- A robot's thigh has two side plates, 18 mm thick, with their inner faces 148 mm apart. Only one is driven by the joints; the other rides on bearings. This part ties them together, one at the front and one at the back.
- Heights count from the knee axis, depths from the thigh's middle plane. The hip axis is at height 340.
- Each plate has M6 clearance holes at heights 110, 162.5 and 215, at depths of 36 mm to front and back.
- Free height between the moving housings and their linings: 90 to 240 mm.
- Worst load: the joint above twists the thigh about its length with 220 N m.
- It stays dry behind covers.
- 200 a year.

With one rib at each side of the middle, plates and ribs make a frame, which is what resists twist. It is open above and below the ribs, so the twist pushes one plate forward and the other back at the hip, and the opposite way at the knee, with 220 / 0.166 = 1.3 kN, taken between the middles of the plates. On the free plate these two pushes, 340 mm apart, make 450 N m, which its bearings cannot hold. The ribs must, with 450 / 0.072 = 6.3 kN up along one and down along the other. The driven plate's own stiffness in twist eases this, but is not counted.

Each rib is a plate 148 × 135 × 12 mm, milled from 6061 because its two ends must be square and set the plates' distance. Each end has seven M6 threads, 16 mm deep, in the middle of its thickness, 17.5 mm apart from height 110 to 215. The shear along an end is that 6.3 kN. Three M6 screws at about 9 kN and a friction of 0.15 would hold 4 kN, fall 2.3 kN short and could slip; seven hold 9.5 kN. They use the three holes that the plates have in each row, and the plates' designer is asked for four more like them, at heights 127.5, 145, 180 and 197.5, to front and back in both plates.

A 90 × 79 mm window saves weight and leaves uprights 29 mm wide, enough for the middle threads. Half of the 6.3 kN passes above the window and half below it, through bars 28 mm high. That bends each with 3.1 kN × 45 mm = 140 N m, or 90 MPa, against a yield of 240 MPa. The window's corners have a 20 mm radius, since the bending peaks there.

CAD program (FreeCAD, mm):

```python
"""Thigh rib, lying flat: x runs from plate to plate, y is the height from the knee axis, and z counts from a face of the rib, not from the thigh's middle plane."""

import FreeCAD as App
import Part
from FreeCAD import Vector

PITCH = {2: 0.4, 2.5: 0.45, 3: 0.5, 4: 0.7, 5: 0.8, 6: 1, 8: 1.25, 10: 1.5}
TAP_DRILL = {2: 1.6, 2.5: 2.05, 3: 2.5, 4: 3.3, 5: 4.2, 6: 5, 8: 6.8, 10: 8.5}


def tapped(at, way, thread, depth):
    """A blind thread's core hole goes three pitches further."""
    bore = Part.makeCylinder(thread / 2, depth + 0.5, at - way * 0.5, way)
    core = Part.makeCylinder(TAP_DRILL[thread] / 2, depth + 3 * PITCH[thread], at, way)
    return [bore, core]


OUTPUT_PILOT = 2
TRUNK_OUTPUT = 76
THIGH_PLATE_X = TRUNK_OUTPUT - OUTPUT_PILOT
RIB_T = 12
RIB_Z = (95, 230)
RIB_SCREWS = (110, 127.5, 145, 162.5, 180, 197.5, 215)  # as many as hold the shear by friction


def thigh_rib_outline():
    return Part.makeBox(2 * THIGH_PLATE_X, RIB_Z[1] - RIB_Z[0], RIB_T, Vector(-THIGH_PLATE_X, RIB_Z[0], 0))


def thigh_rib_window():
    window = Part.makeBox(90, RIB_Z[1] - RIB_Z[0] - 2 * 28, RIB_T, Vector(-45, RIB_Z[0] + 28, 0))
    corners = [e for e in window.Edges if e.BoundBox.ZLength > RIB_T / 2]
    return window.makeFillet(20, corners)


def thigh_rib_holes():
    tools = []
    for side in (-1, 1):
        for y in RIB_SCREWS:
            tools += tapped(Vector(side * THIGH_PLATE_X, y, RIB_T / 2), Vector(-side, 0, 0), 6, 16)
    return tools


rib = thigh_rib_outline().cut(thigh_rib_window())
for tool in thigh_rib_holes():
    rib = rib.cut(tool)

result = rib.removeSplitter()
Part.show(result)
```
